This case is the fixed middle of a robot joint: it ties gear, output bearing and motor to the arm's housing. Heights are from the joint's front; angles are from the Ø4 pin, clockwise as seen from the front.

- Housing: Ø108 H7 bore with a shoulder at 22, then a Ø92 throat. Twelve M4 screws on Ø100, the first at 15°, and a Ø3 pin at radius 50 and 30° pass through into it.
- Bearing housing in front: it meets the case at 13, with a Ø87 spigot to 16.8. Four M3 screws on Ø100, the first at 0°, hold it on.
- Roller bearing: outer ring Ø80, resting on the case at 17.
- Gear: a fixed ring of Ø85 from 42 to 52, with sixteen M4 holes on Ø75. Its Ø63 cup flexes and turns from 20 to 52.
- Motor: Ø85 spigot from 52, shoulder at 56, threads in line with the ring's holes. One hole takes a Ø4 pin. An O-ring on the spigot seals against the case's bore and keeps the gear's grease in.
- The gear's reaction is 217 N m at peak. 1,200 a year.

Every neighbour is round and on one axis, so the case is turned from 6061-T6 and drilled. It is a single piece from bearing to gear, because each extra joint would add its own error to the gear's centring.

A flange 9 mm thick fills the housing's bore and is clamped between bearing housing and shoulder. Behind it the body is Ø91, just under the throat, which leaves a 3 mm wall round the gear ring. The bore for the flexing cup is Ø65.2, with 1.1 mm of room all round.

Fifteen long M4 screws pass from the front through case and gear ring into the motor. Their heads are sunk 5.5 mm, clear of the bearing. At 7 kN each they hold 15 × 7 kN × 0.12 × 0.0375 m = 470 N m, twice the peak. The sixteenth hole is reamed for the pin, which only sets the motor's angle.

The model, in FreeCAD:

```python
"""Large gear case."""

import math
import FreeCAD as App
import Part
from FreeCAD import Vector

M4_CLEAR, M4_COUNTERBORE = 4.3, 7.3
LEAD = 0.4  # lead-in on bores, spigots and shaft ends
SLIP = 0.03
WIDE_SLIP = 0.12

mouth_d, mouth_depth = 108, 22
mounting = dict(count=12, circle=100, start=15)
closing = dict(count=4, circle=100)
closing_m = 3
mounting_pin_d, mounting_pin_radius, mounting_pin_angle = 3, 50, 30
bearing_z, bearing_width = 4, 13
hub_shoulder = 3.2
cup_d, cup_l = 63, 31.8
spline_d, spline_w = 85, 10
spline_bolts = dict(count=16, circle=75)
spline_bolt_length = 35
spline_pin_d = 4
spline_grip = 5.5
gear_case_d = 91
gear_spigot = (87, 4)
case_spigot = 4

bearing_top = bearing_z + bearing_width
parting_z = bearing_top - gear_spigot[1]
cup_z = bearing_top + hub_shoulder
spline_top = cup_z + cup_l
spline_z = spline_top - spline_w


def polar(radius, angle):
    return radius * math.cos(math.radians(angle)), radius * math.sin(math.radians(angle))


def before(z, count, circle, start=0):
    """A bolt circle on a face that looks toward -z."""
    return [Vector(*polar(circle / 2, start + k * 360 / count), z) for k in range(count)]


def drills(places, d, depth, beyond=0.8):
    """Cylinders that cut upward from a face that looks toward -z."""
    return [Part.makeCylinder(d / 2, depth + 0.3 + beyond, p - Vector(0, 0, 0.3)) for p in places]


def broken(outline):
    """An outline of corners (r, z) or (r, z, chamfer), with its chamfers cut."""
    points = []
    for last, corner, following in zip([outline[-1], *outline], outline, [*outline[1:], outline[0]]):
        here = Vector(corner[0], 0, corner[1])
        if len(corner) > 2:
            points += [here + (Vector(p[0], 0, p[1]) - here).normalize() * corner[2] for p in (last, following)]
        else:
            points.append(here)
    return points


def lathed(outline):
    points = broken(outline)
    half_section = Part.Face(Part.makePolygon([*points, points[0]]))
    return half_section.revolve(Vector(0, 0, 0), Vector(0, 0, 1), 360)


def slip(d):
    """The radius of a pilot for a bore of this diameter."""
    return (d - (WIDE_SLIP if d > 95 else SLIP)) / 2


cup_room = cup_d / 2 + 1.1
recess, rim, top = gear_spigot[0] / 2, slip(mouth_d), spline_top + case_spigot - 0.3
outline = [
    (cup_room, bearing_top),
    (recess, bearing_top),
    (recess, parting_z, 0.3),
    (rim, parting_z),
    (rim, mouth_depth, LEAD),
    (gear_case_d / 2, mouth_depth),
    (gear_case_d / 2, top),
    (spline_d / 2, top, 0.3),
    (spline_d / 2, spline_z),
    (cup_room, spline_z, LEAD),
]

# The first hole of the circular spline takes the pin that clocks the motor, the others take screws.
seat = spline_top + spline_grip - spline_bolt_length
flange, wall = mouth_depth - parting_z, spline_z - bearing_top
pin, *screwed = before(bearing_top, **spline_bolts)
dowel = Vector(*polar(mounting_pin_radius, mounting_pin_angle), parting_z)
holes = [
    *drills(before(parting_z, **mounting), M4_CLEAR, flange),
    *drills(before(parting_z, **closing), closing_m, flange),
    *drills([dowel], mounting_pin_d, flange),
    *drills(screwed, M4_CLEAR, wall),
    *drills(screwed, M4_COUNTERBORE, seat - bearing_top, beyond=0),
    *drills([pin], spline_pin_d, wall),
]

result = lathed(outline).cut(holes).removeSplitter()
Part.show(result)
```
